- Guide roller at each corner of a 39 g toy race quadcopter. It rolls along a smooth upright track wall and keeps the craft from rubbing.
- Turns freely on a fixed plastic (nylon) journal, 3.2 mm across and 1.1 mm high, which stands on a flat step.
- A screw on the journal's end has a shoulder 2 mm across and 1.1 mm long, then a 2.7 mm head. The head's underside is 2.2 mm above the step.
- The bumper's tip reaches 2.5 mm outboard of the axis; the roller must touch the wall first.
- Inboard, a rotor ring comes within 3.5 mm of the axis and rises up to 0.6 mm above the step.
- The axis leans 20 degrees from upright, along the wall. Wall speed up to 2 m/s; side blows up to 39 N. Dry, with dust, no lubrication.
- 200,000 a year.

Acetal runs dry on nylon, and at 200,000 a year the roller is moulded complete.

The disc is 8 mm across, so it stands 1.5 mm outside the bumper's tip. At 2 m/s it turns at 2,000 x cos 20° / (π x 8) = 75 rev/s. That radius also reaches over the rotor ring. A hub therefore lifts the 1.1 mm disc to 0.9 mm above the step, about 0.3 mm clear of the ring.

The whole roller is 2 mm high under a head at 2.2, so it keeps 0.2 mm of end play. The hub's bore is 3.4 mm and the hole in the web 2.2 mm, which gives 0.2 mm of play on both journal and shoulder.

The disc is nearly level with the 0.8 mm web, so a blow goes mostly into the shoulder. Even all 39 N there gives 39 / (2 x 0.8) = 24 MPa. The rim's edges are rounded by 0.3 mm so that they don't catch on the wall.

The part in CadQuery (millimetres):

```python
"""Roller."""

import cadquery as cq

LEAD_IN = 0.3
ROLLER_D, ROLLER_H, ROLLER_TOP, ROLLER_PLAY = 8, 1.1, 22.4, 0.2
ROLLER_SEAT, ROLLER_HUB_D, ROLLER_WEB = 20.4, 5, 0.8
JOURNAL_D = 3.2
SHOULDER_D = 2

height, bore = ROLLER_TOP - ROLLER_SEAT, (JOURNAL_D + ROLLER_PLAY) / 2

journal_bore = (
    cq.Workplane("XZ")
    .polyline([
        (0, 0),
        (bore + LEAD_IN / 3, 0),
        (bore, LEAD_IN),
        (bore, height - ROLLER_WEB),
        (0, height - ROLLER_WEB),
    ])
    .close()
    .revolve(360, (0, 0, 0), (0, 1, 0))
)

hub = cq.Workplane("XY").circle(ROLLER_HUB_D / 2).extrude(height - ROLLER_H)

result = (
    cq.Workplane("XY", origin=(0, 0, height - ROLLER_H))
    .circle(ROLLER_D / 2)
    .extrude(ROLLER_H)
    .edges("%CIRCLE")
    .fillet(0.3)
    .union(hub)
    .cut(journal_bore)
    .faces(">Z")
    .workplane(origin=(0, 0, height))
    .hole(SHOULDER_D + ROLLER_PLAY)
)
```
